A toy robot's forearm has two parallel rails joined at the elbow by a small plate, on which a servo horn is screwed. Two cross-members, one each side of the servo axis, must keep the rails apart and upright. Design the cross-member.

Datum: the plate's front face, forward positive; sideways from the forearm's centre line.

- Rails: 3 mm thick, inner faces at ±12, from −6 to 13.5. Each has a slot for a 3 mm plate, open at the front and ending at 5.
- Elbow plate: fills the space between the rails, from −3 to 0.
- Horn: lies on the plate under the cross-member, up to 5.3 mm wide there. Its screw heads reach 2.5 forward.
- Fixed servo parts lie behind; stay in front of −6.
- The rails carry a 5 N push on the hand; this part stops them from spreading.
- Fitted from the front, no glue, handled by children.
- 6,000 a year.

To stop the rails from spreading, the cross-member has to hold them from outside as well as inside. It is a plate 37 mm wide, pushed on from the front, with a 2.9 mm slot over each rail. The slots end at 5, where the rails' own slots end, and leave a leg 3.5 mm wide outside each rail.

Between the rails the rear edge rests on the elbow plate at 0, which sets the depth and keeps the member square. The outer legs reach back to −4, clear of the servo. A notch 6.5 mm wide and 3 mm deep bridges the horn and leaves 0.5 mm over the screw heads.

The front edge stands at 16.5, 3 mm proud of the rails, with 4 mm corner radii for children's hands. Laser-cut 3 mm plywood gives the slots and notch in one pass.

The part in CadQuery (millimetres):

```python
"""Forearm frame, the cross-member: x runs sideways from the centre line, y forward; the elbow plate's front face, the brief's datum, is at y = HORN_SEAT."""

import cadquery as cq

SHEET = 3  # basswood plywood as its batch measures, 2.7 to 3.2; slot widths follow it, lengths stay
GRIP = 0.1  # every slot is this much tighter than what it takes; the kit has no glue
SLOT = SHEET - GRIP
LEAD_IN = 0.5  # chamfer at the slot mouths, on the outer legs only
HORN_SEAT = 15
RAIL_GAP = 24
RAIL_Y = (RAIL_GAP + SHEET) / 2
FRAME_LAP = 20
ARM_FRAME_W, ARM_FRAME_BACK, ARM_FRAME_FRONT, ARM_FRAME_R, HORN_NOTCH = 37, 11, 31.5, 4, (6.5, 3)


def mirrored(half):
    return [*half, *[(-x, y) for x, y in reversed(half)]]


def patch(x0, x1, y0, y1):
    return (
        cq.Workplane("XY")
        .center((x0 + x1) / 2, (y0 + y1) / 2)
        .rect(abs(x1 - x0), abs(y1 - y0))
        .extrude(SHEET)
    )


def halving(mouth, depth):
    """An open slot for a crossing plate, from 'mouth' on the edge toward +y."""
    half = SLOT / 2
    return (
        cq.Workplane("XY")
        .center(*mouth)
        .polyline(mirrored([(half + LEAD_IN, -1), (half + LEAD_IN, 0), (half, LEAD_IN), (half, depth)]))
        .close()
        .extrude(SHEET)
    )


frame = (
    patch(-ARM_FRAME_W / 2, ARM_FRAME_W / 2, ARM_FRAME_BACK, ARM_FRAME_FRONT)
    .edges("|Z and >Y")
    .fillet(ARM_FRAME_R)
    .cut(patch(-RAIL_Y, RAIL_Y, ARM_FRAME_BACK, HORN_SEAT))  # rests on the elbow plate
    .cut(
        patch(-HORN_NOTCH[0] / 2, HORN_NOTCH[0] / 2, HORN_SEAT - HORN_NOTCH[1], HORN_SEAT + HORN_NOTCH[1])
    )  # bridges the horn and its screw
)
for x in (-RAIL_Y, RAIL_Y):
    frame = frame.cut(halving((x, ARM_FRAME_BACK), FRAME_LAP - ARM_FRAME_BACK))

result = frame
```
